Job: carry a solenoid's pull from its armature, through the fixed pole, to the spring that loads a valve cone. Distances count forward from the armature's front face.

- Armature: 4.0 mm hole, 9 mm deep. The rod stays fixed in it.
- A washer, 1 mm thick with a 4.2 mm bore, is held captive between rod and armature.
- Pole: 8.5 mm bore. The rod must not lead flux through it, and drain oil must pass alongside.
- Spring: 8 mm outside, 5.2 mm inside; its rear end sits at 32 mm and needs guiding.
- The spring is 14 mm long with the armature fully forward. From its front end the cone's own 6.25 mm pin reaches back inside it. The cone must still lift 1.5 mm, then stop against the rod.
- Load 60 N, pulsating, in oil.
- 3,000 a year.

Flux that ran through the rod would bypass the working gap, so the rod is stainless 303, which is non-magnetic and cuts well. It is drawn bar with only its ends turned.

The shank is 7.5 mm thick. That leaves 0.5 mm all round in the pole for oil, and a shoulder that carries most of the width of the spring's wire. It is 31 mm long, which with the 1 mm washer puts the spring's seat at 32 mm.

In front, a 4.8 mm pin guides the spring with 0.2 mm of room at each side. Its length follows from the cone's lift: 14 - 6.25 - 1.5 = 6.25 mm. The two pins then meet and form the stop.

At the rear, a 4.02 mm tenon is pressed into the 4.0 mm hole. It is 8 mm long, with a tapered tip to start it straight. The washer slips over it and is trapped by the shank's shoulder.

The model, in OpenSCAD:

```openscad
// Push rod. z = 0 is the shank's rear shoulder, 1 mm in front of the armature's face; z rises to the rear, into the armature.

$fn = 96;

EDGE = 0.5;
FLANGE_X = -48.5;
EDGE_X = -9;
CONE_LIFT = 1.5;
CONE_L = 13.5;
SPRING_PIN_D = 4.8;
SPRING_PIN_L = 6.25;
POLE_FACE = 19;
STROKE = 2;
ROD_D = 7.5;
TENON_D = 4;
TENON_L = 8;
PRESS = 0.02;
SHIM_T = 1;
ARMATURE_AT = POLE_FACE + SHIM_T + STROKE;
PILOT_SPRING_FITTED_L = 2 * SPRING_PIN_L + STROKE + CONE_LIFT;
ROD_L = ARMATURE_AT - SHIM_T + EDGE_X - CONE_L - PILOT_SPRING_FITTED_L - FLANGE_X;

// Outline of a pin that guides the pilot spring.
function spring_pin(shoulder) = [
    [SPRING_PIN_D / 2 - EDGE, shoulder - SPRING_PIN_L],
    [SPRING_PIN_D / 2, shoulder - SPRING_PIN_L + EDGE],
    [SPRING_PIN_D / 2, shoulder]
];

ROD_OUT = concat(
    spring_pin(-ROD_L),
    [
        [ROD_D / 2, -ROD_L],
        [ROD_D / 2, 0],
        [(TENON_D + PRESS) / 2, 0],
        [(TENON_D + PRESS) / 2, TENON_L - 1],
        [TENON_D / 2 - 0.3, TENON_L]
    ]
);

// A solid turned from its outline, closed along the axis.
module turned(outside) {
    rotate_extrude()
        polygon(concat(
            outside,
            [[0, outside[len(outside) - 1][1]], [0, outside[0][1]]]
        ));
}

turned(ROD_OUT);
```
